- Removable load floor and lid of a small vehicle's hull. Carries 150 kg, possibly all in one bay.
- Datum: centreline, midway between the axles; x forward.
- The hull's outline ends at x = 623 and y = ±305.
- Behind: two posts, 30 square, with front faces at x = -485, y = ±285. A fixed rear panel ends at x = -485, but reaches to x = -460 for 150 either side of the centreline.
- Supports: side rails from y = ±265 outward; crossmembers, 40 wide, at x = -472, 0 and 290; the front panel's flange, from x = 605 to 623.
- Between them and the deck: a soft foam gasket, 3 thick, squeezed to 2; at each screw and eye a steel washer, 22 across and 2 thick.
- M6 threads: anywhere along y = ±285 and along x = -472; fixed at x = 595, y = ±100.
- Eight M6 lashing eyes: x = ±353 and ±427, y = ±285.
- Screw heads must not stand up. Lifts off by hand. Outdoors; 20 a year.

One flat plate does it, laser-cut from 5 mm 6061-T6. It weighs about 9 kg, so one person can lift it.

The widest bay is 432 between crossmembers. With 1,500 N in its middle, a strip 530 wide sees 1,500 x 432 / 4 / 2,208 = 73 MPa. The screws matter as much: an M6 countersink is 3.4 deep, so 3 mm sheet would be cut through.

Fourteen countersunk holes hold it down: five along each rail, two on the rear crossmember at y = ±200, and two at the front edge. The eight eye holes are plain, because the eyes' collars stand on the face.

The rear edge stops half a millimetre short of the posts and steps forward round the fixed panel. Nothing encloses a post, so the deck lifts straight up.

The part in OpenSCAD (millimetres):

```openscad
// Deck. Ends ahead of the hoop and carries no cable, so it lifts straight off.

$fn = 96;
eps = 0.01;

AXLE_X = 390;
SIDES = [-1, 1];  // right, left
SCREW_D = 6;
SCREW_CLEAR = 6.6;
SCREW_SINK = 13.44;  // ISO 10642 head
MODULE = 40;
HOOP = 30;
HULL_FRONT = 620;
HULL_REAR = -580;
RAIL_Y = 285;
OUTSIDE_Y = RAIL_Y + MODULE / 2;
TOP_CROSS_X = -472;  // lies under the seam of the deck
END_T = 3;
END_FLANGE = 18;
END_TAB = 10;  // on the flange, for a screw that holds the deck's end down on its gasket: from the flange's edge to the screw
END_TAB_Y = [-100, 100];
DECK_T = 5;
DECK_CORNER_R = 2;
DECK_SCREW_X = [-210, -70, 70, 210, 590];
SEAM_STEP = [25, 150];  // the rear deck reaches over the crossmember's slot: long, half width
SEAM_STEP_R = 4;
SEAM_SCREW_Y = 200;
EYE_OFFSET = 37;
EYE_X = [for (a = SIDES, e = SIDES) a * AXLE_X + e * EYE_OFFSET];
HOOP_X = -500;
NOTCH_W = HOOP + 1;

SEAM_X = HOOP_X + NOTCH_W / 2;
RAIL_SCREW_HOLES = [for (s = SIDES, x = DECK_SCREW_X) [x, s * RAIL_Y]];
SEAM_SCREW_HOLES = [for (s = SIDES) [TOP_CROSS_X, s * SEAM_SCREW_Y]];
MAIN_DECK_SCREWS = concat(RAIL_SCREW_HOLES, SEAM_SCREW_HOLES);
FLANGE_EDGE = HULL_FRONT + END_T - END_FLANGE;
FRONT_TAB_HOLES = [for (y = END_TAB_Y) [FLANGE_EDGE - END_TAB, y]];
EYE_HOLES = [for (s = SIDES, x = EYE_X) [x, s * RAIL_Y]];

// The outline of both decks together.
module lid_outline() {
    translate([(HULL_FRONT + HULL_REAR) / 2, 0])
        offset(r = DECK_CORNER_R)
            square([HULL_FRONT - HULL_REAR + 2 * (END_T - DECK_CORNER_R),
                    2 * (OUTSIDE_Y - DECK_CORNER_R)], center = true);
}

module behind_seam() {
    rear = HULL_REAR - MODULE;
    side = OUTSIDE_Y + MODULE;
    offset(r = SEAM_STEP_R) offset(delta = -SEAM_STEP_R)
        offset(r = -SEAM_STEP_R) offset(delta = SEAM_STEP_R)
            polygon([
                [rear, side],
                [SEAM_X, side],
                [SEAM_X, SEAM_STEP[1]],
                [SEAM_X + SEAM_STEP[0], SEAM_STEP[1]],
                [SEAM_X + SEAM_STEP[0], -SEAM_STEP[1]],
                [SEAM_X, -SEAM_STEP[1]],
                [SEAM_X, -side],
                [rear, -side]
            ]);
}

module countersink() {
    depth = (SCREW_SINK - SCREW_D) / 2;
    translate([0, 0, -depth])
        cylinder(h = depth + eps, r1 = SCREW_D / 2, r2 = SCREW_SINK / 2 + eps);
}

module deck() {
    difference() {
        linear_extrude(DECK_T)
            difference() {
                lid_outline();
                behind_seam();
                for (p = concat(MAIN_DECK_SCREWS, EYE_HOLES, FRONT_TAB_HOLES))
                    translate(p) circle(d = SCREW_CLEAR);
            }
        for (p = concat(MAIN_DECK_SCREWS, FRONT_TAB_HOLES))
            translate([p[0], p[1], DECK_T]) countersink();
    }
}

deck();
```
